- Guides the hidden end of a flat bar that telescopes 170 mm out of a forearm tube, moved by hand and then clamped.
- Datum: the bar's end face.
- Tube: drawn aluminium, 26 x 16 mm inside, corners R2.
- Bar: aluminium, 20 x 10 mm, edges R2, centred in the tube.
- On the way the shoe passes two screw heads on the middle of one wide face, 9.5 mm across and 2.75 mm high. Opposite them are two plugs, 10.7 mm across, standing 2.2 mm in.
- Side load up to 280 N while clamped; almost none while sliding.
- No grease, because the bar comes out near the patient.
- 300 a year.

Dry sliding on aluminium calls for acetal. At this number it is milled from a block; a mould would hardly be used.

Outside it measures 25.7 x 15.7 mm, which leaves 0.3 mm in all for a tube that isn't quite true. The bar sits in a 20.2 x 10.2 mm pocket, 14 mm deep, on a 4 mm floor. A 3 mm pin through shoe and bar, 7 mm from the end, keeps them together.

The screw heads and plugs would block a plain shoe, so both wide faces have a channel 13 mm wide down their middle. It goes right through to the bar, since nothing thinner would clear a 2.75 mm head in a 3 mm gap.

What is left of the wide faces is two strips on each side. Over 18 mm of height they offer about 155 mm², so 280 N presses with 1.8 MPa, low for acetal.

The part in CadQuery (millimetres):

```python
"""Slide shoe."""

import cadquery as cq

RAW_PLAY, CLAMP_PLAY = 0.3, 0.2  # in all: of the shoe in the tube, and of the bar in the shoe's pocket
TUBE_W = 30
TUBE_D = 20
TUBE_WALL = 2
TUBE_R = 4
SLIDE_W = 20
SLIDE_T = 10
SLIDE_R = 2
SHOE_H, SHOE_FLOOR, SHOE_RELIEF, SHOE_PIN = 18, 4, 13, 7


def section(z, width, height, radius, length, points=((0, 0),)):
    """A bar with round corners, standing on z at each of the points."""
    return (
        cq.Workplane("XY", origin=(0, 0, z))
        .pushPoints(points)
        .rect(width, height)
        .extrude(length)
        .edges("|Z")
        .fillet(radius)
    )


width, depth = TUBE_W - 2 * TUBE_WALL - RAW_PLAY, TUBE_D - 2 * TUBE_WALL - RAW_PLAY
shoe = section(-SHOE_FLOOR, width, depth, TUBE_R - TUBE_WALL, SHOE_H)
# passes the screw heads and the plugs
reliefs = section(
    -SHOE_FLOOR, SHOE_RELIEF, SLIDE_T, 2.2, SHOE_H, [(0, SLIDE_T - 0.5), (0, 0.5 - SLIDE_T)]
)
pocket = section(0, SLIDE_W + CLAMP_PLAY, SLIDE_T + CLAMP_PLAY, SLIDE_R, SHOE_H)
pin = cq.Workplane("YZ", origin=(0, 0, SHOE_PIN)).circle(3 / 2).extrude(width, both=True)

result = shoe.cut(reliefs).cut(pocket).cut(pin)
```
